Each wrist joint of a 5 kg robot arm needs a body that holds motor and gear. A side branch fixes it to the forearm or to the joint before; its output end carries the next joint or the tool. Datum: joint axis z crosses branch axis x.

- Output end z = -44.5: roller bearing 60 mm, z = -43 to -33; its retainer, 71.88 across, on eight M2.5 on 65.4.
- Gear ring: 50 mm, seated at z = -7, eight M3 on 44.
- Motor: stator 50 mm from z = 4, windings to z = 0; front bearing 32 × 4 from z = -5.
- Rear plate: 68 mm, seated at z = 20.5, four M3 on 59.
- Cap: 78 mm across; its joint crosses the axis at z = 32.5 and rises 14° toward the branch.
- Branch: 76 mm; face at x = 45 with ten M3 on 63, in a recess of 72, 5 deep. An M3 locating screw goes through the recess's rim at x = 47.5, on the cap's side.
- Seam ring, 76.4 mm inside and 4.4 wide: it waits round the output end while the screws to the next part are tightened.
- Wires, 2.7 mm as a bundle, go from under the cap to the branch's middle.
- Peak 34 N m. IP54. 1,500 a year.

A T-shaped shell with many accurate seats suits a casting that is machined only where things fit. At 1,500 a year a gravity die pays. The alloy is A356, heat treated before machining and then painted.

The barrel is 78 mm across, and a 4 mm blend leads into the 76 mm branch. The barrel's last 4.5 mm at the output end are milled down to 76 mm, so that the seam ring can wait there. Round the cap's room the wall is about 3 mm.

Gear and motor sit on opposite sides of one web, from z = -7 to -1. It carries the gear's torque through eight M3 threads, and a lip in its middle stops the front bearing. Bores step down toward it from both ends, so everything goes in from front or back.

A solid branch would be heavy and would shrink badly as it cools. Pockets up to 18 mm deep, between 3 mm ribs, hollow it out, with metal left round the ten threads. The middle pocket, 22 mm wide, runs on into a 16 mm channel up to the cap's room: that is the wires' way. Pockets have 2° of draft for the die's slide.

The part in build123d (millimetres):

```python
"""Small housing."""

import functools
import math
from dataclasses import dataclass, replace
from build123d import *

WRIST_OFFSET = 102.5  # forearm to J5, and J4 to J6
COUPLING_PLAY = 0.12  # off the spigots that enter a milled recess
GLUE = 0.06  # off a bonded seat
CLAMP_GAP = 0.15  # beside a clamped bearing ring, whose width may be 0.1 under
LEAD_IN = 0.5
BREAK = 0.3
DRAFT = 2
DRILL_POINT = 140
PITCH = {2: 0.4, 2.5: 0.45, 3: 0.5, 4: 0.7, 5: 0.8, 6: 1}
CLEARANCE = {2: 2.4, 2.5: 2.9, 3: 3.4, 4: 4.5, 5: 5.5, 6: 6.6, 8: 9}
COUNTERBORE = {2.5: 5, 3: 6, 4: 8, 5: 10}
SUNK_HEAD, SUNK = 2.24, 0.1  # ISO 10642: the head in diameters; how far it lies under the face


def evenly(count, first=0):
    return tuple(first + 360 * k / count for k in range(count))


def polar(radius, angle, z=0):
    return Vector(radius * math.cos(math.radians(angle)), radius * math.sin(math.radians(angle)), z)


def slope(angle):
    return math.tan(math.radians(angle))


@dataclass(frozen=True)
class Holes:
    """Like holes along z. Their mouths lie at z, on a face that looks up (1) or down (-1)."""
    spots: tuple
    z: float
    up: int
    d: float
    depth: float
    kind: str = "drilled"  # or tapped, reamed
    through: bool = False
    counterbore: tuple = ()  # diameter, depth
    countersink: float = 0

    @property
    def mouths(self):
        return [Pos(p.X, p.Y, self.z) * Rot(0 if self.up > 0 else 180, 0, 0) for p in self.spots]

    @property
    def seats(self):
        """Where the screws' heads bear."""
        return [at * Pos(0, 0, -self.counterbore[1] if self.counterbore else 0) for at in self.mouths]

    @property
    def core(self):
        """Diameter and depth of the hole that is drilled first."""
        if self.kind == "tapped":
            return round(self.d - PITCH[self.d], 2), self.depth + 2 * PITCH[self.d]
        return (self.d - 0.2, self.depth + 1) if self.kind == "reamed" else (self.d, self.depth)


def circle(diameter, angles):
    return tuple(polar(diameter / 2, a) for a in angles)


def clear(spots, z, up, thread, depth, sunk=0):
    return Holes(spots, z, up, CLEARANCE[thread], depth, through=True, counterbore=(COUNTERBORE[thread], sunk) if sunk else ())


def tapped(spots, z, up, thread, depth, through=False):
    return Holes(spots, z, up, thread, depth, "tapped", through)


COUPLING_ANGLES = (30, 60, 90, 120, 150, 210, 240, 270, 300, 330)  # from the locating screw
LOCATING_THREAD = 3
LOCATING_DROP = 2.5
SPOT_FACE = (6.5, 0.4)  # under the locating screw: diameter, depth
HEEL_LAND, LIP_LAND = 3, 2  # on the two sides of the spanner gap, under the sealing band
HEEL_RIDGE = (0.7, 0.8)  # it ends the heel's land, and makes a groove of it: high, long
RING_RELIEF = 4  # wide, round the land on which the seam ring waits
RIM_SLOPE = 14
RIB = 3
BOARD_THICKNESS = 1.6
SOLENOID_ANGLE = 90
READER_ANGLE = 270
MAGNET_OVERHANG = 2
READ_GAP, READER_ARM, CODE_DISC, CODE_SCREW = 0.3, 1.8, 1.2, (2, 3)
CLUTCH_SHEET, LINING, LINING_GLUE = 0.9, 0.5, 0.05  # the first as ground
GUIDE_POCKET = 1


@dataclass(frozen=True)
class Wave:
    """A wave spring of nested turns, which pushes with these newtons at its fitted height."""
    height: float
    free: float
    thick: float
    waves: int
    newtons: int


class Module:
    """What follows from a module's sizes: the heights of its stack, from the output face up, and its holes."""

    def __init__(s):
        s.rim = s.offset + s.edge - s.seam  # x of the branch's end
        s.seat = s.rim - s.recess  # x of its ribbed face
        s.face = s.seat - s.offset
        s.disc = s.recess + LIP_LAND
        s.retainer_z = s.edge - HEEL_LAND
        s.roller_z = s.retainer_z + s.retainer
        s.hub_z = s.roller_z + s.pilot
        s.flange_top = s.hub_z - CLAMP_GAP
        s.cup_z = s.roller_z + s.roller[2] + s.hub_collar
        s.spline_z = s.cup_z + s.cup_length
        s.web_z = s.spline_z + s.spline_width
        s.shaft_z = s.web_z - BREAK
        s.front_z = s.web_z + s.lip
        s.web_top = s.front_z + s.front_bearing[2]
        s.stack_z = s.web_top + 1 + s.end_winding
        s.winding_top = s.stack_z + s.stack + s.end_winding
        s.plate_z = s.stack_z + s.stack + MAGNET_OVERHANG + 0.5
        s.plate_top = s.plate_z + s.plate_thickness
        s.floor = s.plate_z + 1.5
        s.brake_z = s.plate_top + 0.5
        s.slip_z = s.brake_z + s.brake_flange
        s.washer_z = s.slip_z + s.shim + s.slip.height
        s.lining_z = s.washer_z + CLUTCH_SHEET
        s.star_z = s.lining_z + LINING + LINING_GLUE
        s.clamp_z = s.star_z + s.sheet + LINING_GLUE + LINING
        s.code_z = s.clamp_z + CLUTCH_SHEET
        s.code_top = s.code_z + s.code_ring
        s.shaft_top = s.code_top - 0.5
        s.disc_z = s.code_top + READER_ARM + 2 * READ_GAP
        s.board_z = s.plate_top + s.spacer
        s.board_top = s.board_z + BOARD_THICKNESS
        s.post_top = s.plate_top + s.post
        s.tube_seat = s.face + s.tube_recess
        s.tube_ends = (s.face + 1.5, s.disc_z + CODE_DISC)
        s.land = s.ring + 0.1
        s.ridge = s.spigot - COUPLING_PLAY + 2 * HEEL_RIDGE[0]
        s.room = s.barrel - 2 * s.wall
        s.winding = (s.stator_bore + 2.6, s.stator - 2 * s.stator_rim)
        s.lead_radius = sum(s.winding) / 4
        s.pin_z = s.star_z + s.sheet / 2
        s.pin_tip = s.star / 2 + 0.5
        s.guide_x = s.pin_tip + s.guide[0] / 2
        s.guide_z = s.plate_top - GUIDE_POCKET
        s.solenoid_x = s.pin_tip + s.guide[0]
        s.spring_x = s.solenoid_x + s.solenoid[0] - 1 - s.spring
        s.tab_x = s.solenoid_x + s.solenoid[0] + s.stroke + 0.2
        s.rod = s.brake_thread + 1
        s.set_screw_z = (s.slip_z + s.clamp_z) / 2
        s.flat = s.rear_bearing[0] / 2 - 0.5
        s.hub_flat = s.brake_spigot / 2 - 0.8
        s.code_hub = s.tube_bearing[0] + 2 * CODE_SCREW[1]
        s.code_screw_z = (s.code_top + s.disc_z) / 2

        s.coupling_taps = tapped(circle(s.coupling_circle, COUPLING_ANGLES), 0, 1, s.thread, s.coupling_screw - s.disc + 1.5)
        s.retainer_holes = clear(circle(s.retainer_circle, evenly(s.retainer_screws, 180 / s.retainer_screws)), s.retainer_z, -1, s.retainer_thread, s.retainer, s.retainer_thread + 0.3)
        s.retainer_taps = tapped(s.retainer_holes.spots, s.roller_z + CLAMP_GAP, -1, s.retainer_thread, 7)
        s.flange_holes = clear(circle(s.flange_circle, evenly(8, 22.5)), s.face, -1, s.hub_thread, s.flange_top - s.face, s.hub_z - s.face + s.hub_grip - s.flange_screw)
        s.flange_taps = tapped(s.flange_holes.spots, s.hub_z, -1, s.hub_thread, s.hub_grip + 1.6 * PITCH[s.hub_thread])
        s.flange_dowel = Holes(circle(s.flange_circle, (180,)), s.flange_top, 1, s.dowel[0], s.dowel[1] / 2 + 0.5, "reamed")
        s.hub_dowel = replace(s.flange_dowel, z=s.hub_z, up=-1, depth=s.dowel[1] / 2)
        s.cup_holes = clear(circle(s.cup_circle, evenly(s.cup_screws)), s.cup_z + s.boss[2] + s.sheet, 1, s.cup_thread, s.boss[2] + s.sheet)
        s.cup_taps = tapped(s.cup_holes.spots, s.cup_z, 1, s.cup_thread, s.hub_grip + 1.6 * PITCH[s.cup_thread])
        s.spline_holes = clear(circle(s.spline_circle, evenly(s.spline_screws)), s.spline_z, -1, s.thread, s.spline_width)
        s.spline_taps = tapped(s.spline_holes.spots, s.web_z, -1, s.thread, s.web_top - s.web_z, True)
        s.cam_holes = clear(circle(s.cam_circle, evenly(4, 45)), s.spline_z, -1, s.cam_thread, s.shaft_z - s.spline_z)
        s.cam_taps = tapped(s.cam_holes.spots, s.shaft_z, -1, s.cam_thread, 2.2 * s.cam_thread)
        s.tube_holes = clear(circle(s.tube_circle, evenly(4)), s.tube_seat - s.tube_flange[1], -1, s.brake_thread, s.tube_flange[1])
        s.tube_taps = tapped(s.tube_holes.spots, s.tube_seat, -1, s.brake_thread, 2.5 * s.brake_thread)
        s.plate_holes = clear(circle(s.plate_circle, (25, 120, 240, 335)), s.plate_top, 1, s.thread, s.plate_thickness, s.thread + 0.5)
        s.plate_taps = tapped(s.plate_holes.spots, s.plate_z, 1, s.thread, 2 * s.thread + 0.5)
        s.post_taps = tapped(circle(s.post_circle, s.post_angles), s.plate_top, 1, 3, s.plate_thickness, True)
        s.spacer_taps = tapped(circle(s.spacer_circle, s.spacer_angles), s.plate_top, 1, s.spacer_thread, s.plate_thickness, True)
        s.clamp_holes = clear(circle(s.brake_circle, evenly(3, 60)), s.code_z, 1, s.brake_thread, CLUTCH_SHEET)
        s.code_holes = replace(s.clamp_holes, z=s.code_top, depth=s.code_ring, countersink=SUNK_HEAD * s.brake_thread + 2 * SUNK)
        s.clamp_taps = tapped(s.clamp_holes.spots, s.clamp_z, 1, s.brake_thread, s.clamp_z - s.brake_z, True)
        ears = lambda x, y: clear((Vector(x, y, 0), Vector(x, -y, 0)), s.plate_top + 1.5, 1, s.brake_thread, 1.5)
        under = lambda holes, angle: tapped(tuple(p.rotate(Axis.Z, angle) for p in holes.spots), s.plate_top, 1, s.brake_thread, s.plate_thickness, True)
        s.solenoid_holes = ears(s.plate_circle / 2 - 1, s.solenoid[1] / 2 + s.brake_thread + 0.5)
        s.solenoid_taps = under(s.solenoid_holes, SOLENOID_ANGLE)
        guide_y = (s.guide[1] - s.guide[0]) / 2
        s.guide_holes = clear((Vector(s.guide_x, guide_y, 0), Vector(s.guide_x, -guide_y, 0)), s.guide_z + s.guide[2], 1, s.brake_thread, s.guide[2])
        s.guide_taps = replace(under(s.guide_holes, SOLENOID_ANGLE), z=s.guide_z, depth=s.plate_thickness - GUIDE_POCKET)
        s.reader_holes = ears(s.plate_circle / 2 - 1, s.reader[1] / 2 + s.brake_thread + 0.5)
        s.reader_taps = under(s.reader_holes, READER_ANGLE)


class Small(Module):
    name = "Small"
    barrel, neck, blend, wall = 78, 76, 4, 3
    offset, edge, seam, ring = WRIST_OFFSET, -44.5, 8, 4.4
    rim_z = 32.5
    arch_top, arch_radius = -25, 56
    top, crown, cap_round, cap_wall, bead = 59, (68, 1.5), 2, 2, (1.4, 4)
    facet, facet_angles, grooves = 25, (90, 270), 0
    post_circle, post_angles, post = 61, evenly(3, 60), 25
    spigot, recess, coupling_circle, thread, coupling_screw, keyhole = 72, 5, 63, 3, 12, 7.3
    pocket_rings, pocket_depth, wire_pocket, channel = ((14, 24), (27, 34)), 18, (22, 29.5), (16, 28)
    retainer, retainer_circle, retainer_screws, retainer_thread, retainer_screw = 4.5, 65.4, 8, 2.5, 8
    roller_shoulder, backing = 51.5, 0
    roller, roller_circle, output_seal, tube_seal = (35, 60, 10), 46.8, (40, 50, 4), (9, 13, 3)
    pilot, hub_collar, hub_thread, hub_grip, flange_circle, flange_screw, dowel = 2, 1.5, 3, 5.5, 28.6, 16, (3, 8)
    spline, spline_width, spline_circle, spline_screws, pitch_circle = 50, 6, 44, 8, 35.6
    cup_length, boss, cup_circle, cup_screws, cup_thread, cup_screw, spline_screw = 18.5, (11, 23, 3), 17, 6, 4, 10, 12
    cam_circle, cam_thread, cam_screw = 19, 2.5, 10
    lip, front_bearing, rear_bearing, tube_bearing, shaft_bore = 2, (25, 32, 4), (15, 24, 5), (8, 12, 3.5), 10
    preload, slip, shim = Wave(0.8, 1.4, 0.5, 4, 60), Wave(1.3, 3.8, 0.4, 3, 21), 0.3
    stator, stack, stator_bore, stator_rim, end_winding, rotor_bore = 50, 14, 35, 1.6, 4, 26
    plate, plate_thickness, plate_circle = 68, 7, 59
    brake, brake_flange, brake_spigot, brake_circle, brake_thread, set_screw, star, sheet = 28, 1, 23.8, 20, 2, (2.5, 4), 33, 1.5
    solenoid, pin, stroke, spring, reader, code_ring = (10, 10, 10), 3, 2.5, 2.5, (8, 10), 2
    spring_push = (0.07, 0.25)
    guide, guide_screw, tab = (4, 13, 9), 12, (1.2, 6)
    tube, tube_flange, tube_circle, tube_recess, bush = (6.5, 9), (20.5, 2), 15.6, 7, (6.2, 11.4, 4)
    board, spacer, spacer_thread, spacer_circle, spacer_angles = 69, 16, 2.5, 60, (42, 198, 318)
    rated, lasting, peak, speed = 10, 14, 34, 180
    motor_amps, motor_wire = 4.4, "AWG20 PTFE"
    fuse, bus_wire, bundle = 5, "AWG20 PTFE flex", 2.7


SMALL = Small()


def section(*corners):
    """Half the section of a round piece. A corner is (diameter, z), (diameter, z, chamfer) or (diameter, z, -radius)."""
    with BuildSketch(Plane.XZ) as half:
        with BuildLine():
            Polyline(*[(c[0] / 2, c[1]) for c in corners], close=True)
        make_face()
        for d, z, size in (c for c in corners if len(c) == 3):
            corner = half.vertices().sort_by_distance((d / 2, z, 0))[0]
            chamfer(corner, size) if size > 0 else fillet(corner, -size)
    return half.sketch


def ring_section(bore, outside, z, height, edge=0):
    edges = (edge,) if edge else ()
    return section((bore, z, *edges), (outside, z, *edges), (outside, z + height, *edges), (bore, z + height, *edges))


def drill(*patterns, on=Location()):
    """Cuts patterns of holes into the piece that is being built."""
    for holes in patterns:
        core, reach = holes.core
        if holes.counterbore:
            mouth = [(holes.counterbore[0], 0), (holes.counterbore[0], -holes.counterbore[1]), (holes.d, -holes.counterbore[1])]
        elif holes.countersink:
            mouth = [(holes.countersink, 0), (holes.d, (holes.d - holes.countersink) / 2)]
        else:
            mouth = [(holes.d, 0)]
        if holes.through:
            end = [(0, -holes.depth)]
        else:
            end = [(core, -holes.depth), (core, -reach)] * (core < holes.d) + [(0, -reach - core / 2 / slope(DRILL_POINT / 2))]
        hole = Solid.revolve(section((0, 0), *mouth, (holes.d, -holes.depth), *end).face(), 360, Axis.Z)
        add([hole.moved(on * at) for at in holes.mouths], mode=Mode.SUBTRACT)


def radial(radius, z):
    """A frame on the outside of a round piece, whose z points outward along +x."""
    return Plane((radius, 0, z), x_dir=(0, 1, 0), z_dir=(1, 0, 0)).location


CENTRE = (Vector(0, 0, 0),)
ABOVE = (Align.CENTER, Align.CENTER, Align.MIN)


def locating_hole(s, spot_face=SPOT_FACE):
    """Through the rim of a coupling's recess."""
    return Holes(CENTRE, 0, 1, LOCATING_THREAD + 0.1, (s.neck - s.spigot) / 2 + LEAD_IN, through=True, counterbore=spot_face)


def at_rim(s):
    return radial(s.neck / 2, s.recess - LOCATING_DROP)


def recess_section(s):
    return section((0, 0), (s.spigot, 0), (s.spigot, s.recess - BREAK), (s.spigot + 2 * BREAK, s.recess), (0, s.recess))


def coupling_face(s, on, locating):
    """The fixed side of a coupling: recess, ten threads and the locating screw's hole."""
    add(Solid.revolve(recess_section(s).face(), 360, Axis.Z).moved(on * Rot(0, 0, 15)), mode=Mode.SUBTRACT)
    drill(s.coupling_taps, on=on)
    drill(locating, on=on * at_rim(s))


def branch_face(s):
    return Plane((s.seat, 0, 0), x_dir=(0, 0, 1), z_dir=(1, 0, 0)).location


def rim_plane(s, lift=0):
    return Plane(Pos(0, 0, s.rim_z) * Rot(0, -RIM_SLOPE, 0)).offset(lift)


@functools.cache
def housing_skin(s, stock=0):
    """The T: barrel and branch with their blend, the arched step down to the neck, and the slanted rim."""
    low = s.edge - stock
    with BuildPart() as step:
        with BuildSketch(Plane.XZ):
            with Locations((0, s.arch_top - s.arch_radius)):
                Circle(s.arch_radius - s.barrel / 2 * slope(DRAFT))
        extrude(amount=s.barrel, both=True, taper=-DRAFT)  # drafted along the die's side slides
        Cylinder(s.neck / 2, 4 * s.barrel, rotation=(0, 0, 180), mode=Mode.SUBTRACT)
    with BuildPart() as skin:
        Cylinder(s.barrel / 2, 2 * s.barrel, rotation=(0, 0, 180))
        Cylinder(s.neck / 2, s.rim + stock, rotation=(0, 90, 0), align=ABOVE)
        fillet([e for e in skin.edges() if e.geom_type not in (GeomType.CIRCLE, GeomType.LINE)], s.blend)
        split(bisect_by=Plane.XY.offset(low))
        split(bisect_by=rim_plane(s, stock), keep=Keep.BOTTOM)
        add(step.part, mode=Mode.SUBTRACT)
    return skin.part


def front_bores(s):
    """From the output end inward, (diameter, z of its floor): retainer, output bearing, grease room, circular spline, lip."""
    return [(s.spigot, s.retainer_taps.z), (s.roller[1], s.roller_z + s.roller[2] + s.backing), (s.spline + 0.4, s.spline_z + 2), (s.spline, s.web_z), (s.front_bearing[1] - 3, s.front_z)]


def rear_bores(s):
    """From the cap end inward: rear plate, stator, end windings, front bearing (H7: it slides in by hand, and the wave washer holds it on the lip)."""
    return [(s.plate, s.plate_z), (s.stator + GLUE, s.stack_z), (s.winding[1] + 1.4, s.web_top), (s.front_bearing[1], s.front_z)]


def housing_bore_section(s):
    corners = [(0, s.edge)]
    for bores, z, way, led_in in ((front_bores(s), s.edge, 1, (0, 1)), (rear_bores(s), s.floor, -1, (0, 1, 3))):
        side = []
        for k, (d, floor) in enumerate(bores):
            side += [(d + 2 * BREAK, z), (d, z + way * BREAK), (d, floor)] if k in led_in else [(d, z), (d, floor)]
            z = floor
        corners += side[::way]
    return section(*corners, (0, s.floor))


def cap_room_section(s):
    """Cast, behind the rear plate's seat."""
    height = s.top - s.floor
    return section((0, s.floor), (s.room - 1, s.floor, -1), (s.room - 1 + 2 * height * slope(1.5), s.top), (0, s.top))


@functools.cache
def branch_pockets(s, stock=0):
    """Cast into the branch: two rings of pockets between ribs, and the wire pocket with its channel to the room under the cap."""
    face = Plane(branch_face(s))
    with BuildSketch(face) as pockets:
        for (inner, outer), first in zip(s.pocket_rings, (15, 0)):
            with BuildSketch():
                Circle(outer)
                Circle(inner, mode=Mode.SUBTRACT)
                with PolarLocations(0, 6, first, 180):
                    Rectangle(s.neck, RIB, mode=Mode.SUBTRACT)
        with Locations(*s.coupling_taps.spots):
            Circle(s.thread + 0.3, mode=Mode.SUBTRACT)
    beside_channel = lambda f: f.center().Z > 0 and abs(f.center().Y) < 0.85 * s.channel[0]
    with BuildSketch(face) as channel:
        Circle(s.wire_pocket[0] / 2)
        RectangleRounded(s.channel[1], s.channel[0], 3, align=(Align.MIN, Align.CENTER))
    mouths = [f for f in pockets.sketch.faces() if not beside_channel(f)]
    with BuildPart() as hollows:
        for mouth in mouths:
            extrude(mouth, s.pocket_depth, dir=(-1, 0, 0), taper=DRAFT)
        Cylinder(s.barrel / 2 - 0.5, s.barrel, rotation=(0, 0, 180), mode=Mode.SUBTRACT)
        extrude(channel.sketch, s.seat - s.wire_pocket[1], dir=(-1, 0, 0), taper=DRAFT)
        if stock:
            for mouth in [*mouths, channel.sketch.face()]:
                extrude(mouth, stock, dir=(1, 0, 0), taper=-DRAFT)
    return hollows.part


s = SMALL

with BuildPart() as part:
    add(housing_skin(s))
    revolve(housing_bore_section(s), Axis.Z, mode=Mode.SUBTRACT)
    revolve(cap_room_section(s), Axis.Z, mode=Mode.SUBTRACT)
    revolve(Rot(0, 0, 180) * ring_section(s.neck, s.neck + 2 * RING_RELIEF, s.edge, s.land), Axis.Z, mode=Mode.SUBTRACT)  # the seam ring waits on this milled land
    coupling_face(s, branch_face(s), locating_hole(s))
    add(branch_pockets(s), mode=Mode.SUBTRACT)
    drill(s.retainer_taps, s.spline_taps, s.plate_taps)

result = part.part
```
